Each side member of a panel lifter's centre frame also serves as the vacuum reserve of one suction circuit, and must hold at least 1.2 litres at -75 kPa. It fits between two cross members 80 mm high and 330 mm apart, whose walls close its ends. From the middle of its axis, two 20 mm bosses enter the outer face 7 mm up and 22 mm to either side. A third enters the underside 8 mm inward and reaches 9 mm up from it. A 22 mm drain boss with a 13 mm bore is welded under the floor, 12 mm inward and 140 mm along. At worst the member carries 4.3 kN at mid-length. Water may be sucked in. 400 a year.

One length of tube can be both beam and tank, which saves a separate vessel and its brackets. Rectangular S355 tube, 80 x 60 x 2.5 mm, matches the cross members' height and holds 55 x 75 x 330 mm = 1.36 litres. A 50 mm wide tube would hold only 1.1.

Vacuum bends the tall walls: 0.5 x 0.075 MPa x (75/2.5)² gives 34 MPa. The load, taken as 4.3 kN in the middle of a simple beam, adds about 30 MPa at the section weakened by the lower boss hole. Both are small for this steel.

The tube is sawn square and drilled in a jig, three 20 mm holes for the bosses and a 14 mm drain hole. The drain boss sits outside, so the floor has no rim there and water runs out. The raised outlet boss keeps that water from the hose. All the welds must be airtight.

CAD program (build123d, mm):

```python
"""Side tube. Welded shut by the cross tubes, it is the 1.4 litre reserve tank of one circuit."""

from build123d import *

FRAME_TOP = 133
BEAM_W, BEAM_H, BEAM_WALL, BEAM_R = 60, 80, 2.5, 4
BEAM_Z = FRAME_TOP - BEAM_H / 2
WELL_X, WELL_Y = 150, 165  # half sizes of the well
BOSS_D = 20
BOSS_L = 9
BOSS_Y, BOSS_Z, OUTLET_X = 22, 100, 172  # tank ports
DRAIN_X = 168
DRAIN_Y = 140
DRAIN_HOLE = 14


def box_section(w, h, wall, r):
    with BuildSketch() as section:
        RectangleRounded(w, h, r)
        RectangleRounded(w - 2 * wall, h - 2 * wall, r - wall, mode=Mode.SUBTRACT)
    return section.sketch


def aim(at, z, x=None):
    """A place whose z axis points along z."""
    return Location(Plane(origin=at, x_dir=x, z_dir=z))


TANK_PORTS = [aim((BEAM_W / 2, y, BOSS_Z - BEAM_Z), (1, 0, 0), (0, 0, 1)) for y in (-BOSS_Y, BOSS_Y)] + [aim((OUTLET_X - WELL_X - BEAM_W / 2, 0, -BEAM_H / 2), (0, 0, -1), (0, -1, 0))]
DRAIN_PORT = aim((DRAIN_X - WELL_X - BEAM_W / 2, DRAIN_Y, -BEAM_H / 2), (0, 0, -1), (0, -1, 0))

with BuildPart() as tube:
    extrude(Plane.XZ * box_section(BEAM_W, BEAM_H, BEAM_WALL, BEAM_R), WELL_Y, both=True)
    with Locations(*TANK_PORTS):
        Cylinder(BOSS_D / 2, 2 * BOSS_L, mode=Mode.SUBTRACT)
    with Locations(DRAIN_PORT):
        Cylinder(DRAIN_HOLE / 2, 2 * BOSS_L, mode=Mode.SUBTRACT)

result = tube.part
```
